Two of these cross the frame of an extending table and hold the upright guides on which a spare leaf rises. That makes 20,000 a year.

The frame's side rails are 18 mm MDF, with inner faces 604 mm apart. Each offers two 8 mm dowel holes, 12 mm deep, 32 mm apart and 9 mm above its lower edge. Dowels are 30 mm long. Measure heights from that lower edge.

Two M8 guide screws stand 230 mm either side of the middle. They thread into tee nuts pressed in from below, with a 9.8 mm barrel 13.5 mm long and a 22 mm flange. An 8 mm lock nut sits on top of the bearer, and a spring seats on the nut at height 26 mm, pushing down with 25 N.

A moving steel lug passes 32 mm to one side of the guides' line. Indoors, dry.

Spring seat less lock nut leaves 26 − 8 = 18 mm, so the bearer can be the same 18 mm MDF as the rails, laid flat. It holds the 13.5 mm tee-nut barrel fully and sits flush with the rails' lower edges.

Strength hardly matters. Two springs give 25 N × 72 mm = 1.8 N m, or 0.7 MPa across the section left beside a guide hole. Width is set by the joints: 56 mm leaves 8 mm of board outside each dowel hole and keeps 4 mm away from the passing lug.

The outline and two 10 mm guide holes are routed and drilled from above. The end holes are drilled in a jig, 8 mm wide and 20 mm deep. With 12 mm in the rail this gives a 30 mm dowel 2 mm of room for glue. The piece is symmetric end for end.

The model, in CadQuery:

```python
"""Bearer. z = 0 is its top face, 18 mm above the rails' lower edge."""

import cadquery as cq

WIDTH = 750
BOARD = 18
APRON_INSET = 55
INNER_Y = WIDTH / 2 - APRON_INSET - BOARD
BEARER_W = 56
DOWEL_D = 8
DOWEL_PITCH = 32
DOWEL_EDGE = 20
GUIDE_Y = 230
TEE_HOLE = 10
SIDES = (-1, 1)
DOWEL_Y = [side * DOWEL_PITCH / 2 for side in SIDES]
GUIDE_HOLES = [(side * GUIDE_Y, 0) for side in SIDES]

bearer = (
    cq.Workplane("XY", origin=(0, 0, -BOARD))
    .box(2 * INNER_Y, BEARER_W, BOARD, centered=(True, True, False))
    .faces(">Z")
    .workplane(origin=(0, 0, 0))
    .pushPoints(GUIDE_HOLES)
    .hole(TEE_HOLE)
)
for end in ("<X", ">X"):
    bearer = (
        bearer.faces(end)
        .workplane(origin=(0, 0, -BOARD / 2))
        .pushPoints([(y, 0) for y in DOWEL_Y])
        .hole(DOWEL_D, DOWEL_EDGE)
    )

result = bearer
```
